- Datum: the top face of a fixed gear ring, Ø54, in a robot's wrist joint. This part stands on it and carries the output bearing and the whole joint.
- Inside, a flexing gear cup of Ø35.3 rises 18 mm.
- Crossed roller bearing, 41 mm outside and 8 mm high, with its lower face at 19.5 mm. A flat ring clamps it from above, and must always touch it; the bearing's height varies by 0/−0.1 mm.
- Six M3 screws on a 48 mm circle pass from top to bottom.
- Outside, the arm's casting has a Ø70 bore from 16.5 to 25 mm, with a stop at its lower end. At 21.1 mm it has six radial M3 screws, reaching in to a radius of 29.6 mm, and 30° from one of them a Ø3 pin, to a radius of 32.6 mm, in line with one of the screws on the 48 mm circle.
- A bell of Ø59 bore turns above 26 mm.
- Peak torque 36 N m, tilt about 9 N m.
- 1,200 a year.

Everything here must run true to one axis, so I turn it from 6061 bar and drill it afterwards.

A 2 mm lip fits over the gear ring with 0.01 mm of play and centres the bearing on the gear. The Ø38 bore clears the flexing cup. The bearing's seat is Ø40.98, a light press, and 7.88 mm deep: the ring stands 0.12 mm proud, and still 0.02 mm at its thinnest, so the clamp always bites if the seat is never deeper. Its depth therefore gets a tolerance of 0/−0.02 mm.

Outside is a rim of Ø69.96, 8.5 mm wide, for the casting's bore. Its six radial threads are 6.2 mm deep and end 4.8 mm short of the long screws' 48 mm circle. At 36 N m each lip screw carries 171 N.

A slot takes the pin. It is 5 mm wide at the rim's edge and narrows to 3.04 mm, so the pin finds its way in before it fits closely. Above the rim the body is Ø54, clear of the bell.

The model, in CadQuery:

```python
"""Small gear housing. z points up, as in the brief, but the brief's datum, the gear ring's top face, lies at z = -25.5."""

import cadquery as cq

PLAY = 0.04  # on the diameter of slip fits and bonded seats
PILOT = 0.01  # on the diameter of what centres the gear, the rear flange and the encoder rings, H6/h5
RIM_PLAY = 0.04  # of a cartridge in its housing, H7/g6
PRESS = 0.02  # on the diameter, of the bearing's outer ring in its seat
NIP = 0.12  # the crossed rollers' outer rings stand proud of their seats by more than their width tolerance of 0/-0.1, so their retainers always clamp them
LEAD_IN = 0.4
SPLIT_GAP = 0.5  # each side of a joint's split
CLEARANCE = {2: 2.4, 2.5: 2.9, 3: 3.4, 4: 4.5, 5: 5.5, 6: 6.6, 8: 8.4}
PITCH = {2: 0.4, 2.5: 0.45, 3: 0.5, 4: 0.7, 5: 0.8, 6: 1, 8: 1.25}
SUNK = 0.2  # countersunk heads below the surface
LIP_SCREW, LIP_SCREW_L, RIM_EDGE = 3, 8, 0.3
CLOCK_PIN_D, CLOCK_PIN_L = 3, 5  # through each lip, into a slot of the rim
CLOCK_WAY = 5
CLOCK_FLARE = 2.5
SPLINE_LIP = 2


class Size:
    """One size of joint. z runs along its axis toward the output, from the split in the middle of the band."""

    d = 78  # housings and band
    band_w = 18
    lip_d = 75.6  # under the band
    rim_d = 70  # bore of the lips
    lip_screws = 6
    lip_screw_z = 4.4
    gear = 14  # strain wave frame size
    spline_z = -31.5  # seat of the circular spline
    spline_d = 54
    spline_w = 6
    spline_pcd = 48
    spline_bolts = 6
    cup_l = 18
    roller_od = 41
    roller_w = 8
    shoulder_d = 38  # inside of the shoulders of its outer ring
    inner_ring_t = 1.5

    cup_d = gear * 2.54
    spline_top = spline_z + spline_w
    cup_top = spline_top + cup_l
    roller_z = cup_top + inner_ring_t
    roller_top = roller_z + roller_w
    slot_floor = lip_d / 2 - CLOCK_PIN_L - 2 * SUNK
    rim_tap = LIP_SCREW_L + SUNK - (lip_d - rim_d) / 2 + 1.6 * PITCH[LIP_SCREW]


def half_section(*corners):
    """Half section of a round piece from corners (diameter, z) or (diameter, z, chamfer)."""
    spots, points = [cq.Vector(c[0] / 2, c[1]) for c in corners], []
    for k, (corner, here) in enumerate(zip(corners, spots)):
        neighbours = (spots[k - 1], spots[(k + 1) % len(spots)])
        points += [here + (p - here).normalized() * corner[2] for p in neighbours] if len(corner) > 2 else [here]
    return cq.Workplane("XZ").polyline(points).close()


def rim_threads(s, side):
    """The tapped holes that a lip's screws go into."""
    hole = cq.Solid.makeCylinder(LIP_SCREW / 2, s.rim_tap, cq.Vector(0, 0, 0), cq.Vector(-1, 0, 0))
    return (
        cq.Workplane("XY", origin=(0, 0, side * s.lip_screw_z))
        .polarArray(s.rim_d / 2, 180 / s.lip_screws, 360, s.lip_screws)
        .eachpoint(lambda place: hole.moved(place))
    )


def clock_flank(s, side, outer, inner=0.0):
    """Corners (z, y) of one flank of a pin's slot, from so far off the split to so near it; side as for the lip screws."""
    rim, snug = s.band_w / 2, (CLOCK_PIN_D + PLAY) / 2
    return [(side * z, y) for z, y in ((outer, CLOCK_WAY / 2), (rim, CLOCK_WAY / 2), (rim - CLOCK_FLARE, snug), (inner, snug))]


def clock_slot(s, side):
    """Along the outside of a cartridge: a flare leads the pin of a lip into the rim, the only piece that it fits closely."""
    flank = [(y, z) for z, y in clock_flank(s, side, s.d)]
    return (
        cq.Workplane("YZ", origin=(s.slot_floor, 0, 0))
        .polyline(flank + [(-y, z) for y, z in reversed(flank)])
        .close()
        .extrude(CLOCK_PIN_L)
    )


s = Size

foot, collar, recess, room = s.spline_top - SPLINE_LIP, s.spline_d + 3, s.spline_d + PILOT, round(s.cup_d + 2.4)
seat = s.roller_od - PRESS
outside = ((collar, -s.band_w / 2), (s.rim_d - RIM_PLAY, -s.band_w / 2, RIM_EDGE), (s.rim_d - RIM_PLAY, -SPLIT_GAP, LEAD_IN), (s.spline_d, -SPLIT_GAP))

housing = half_section(
    (collar, foot), *outside, (s.spline_d, s.roller_top - NIP, LEAD_IN), (seat, s.roller_top - NIP, LEAD_IN), (seat, s.roller_z),
    (s.shoulder_d, s.roller_z), (room, s.spline_top), (recess, s.spline_top), (recess, foot, LEAD_IN),
).revolve(360, (0, 0, 0), (0, 1, 0))

bolt_holes = (
    cq.Workplane("XY", origin=(0, 0, foot))
    .polarArray(s.spline_pcd / 2, 0, 360, s.spline_bolts)
    .circle(CLEARANCE[3] / 2)
    .extrude(s.roller_top - foot)
)
housing = housing.cut(bolt_holes).cut(rim_threads(s, -1)).cut(clock_slot(s, -1))

result = housing
```
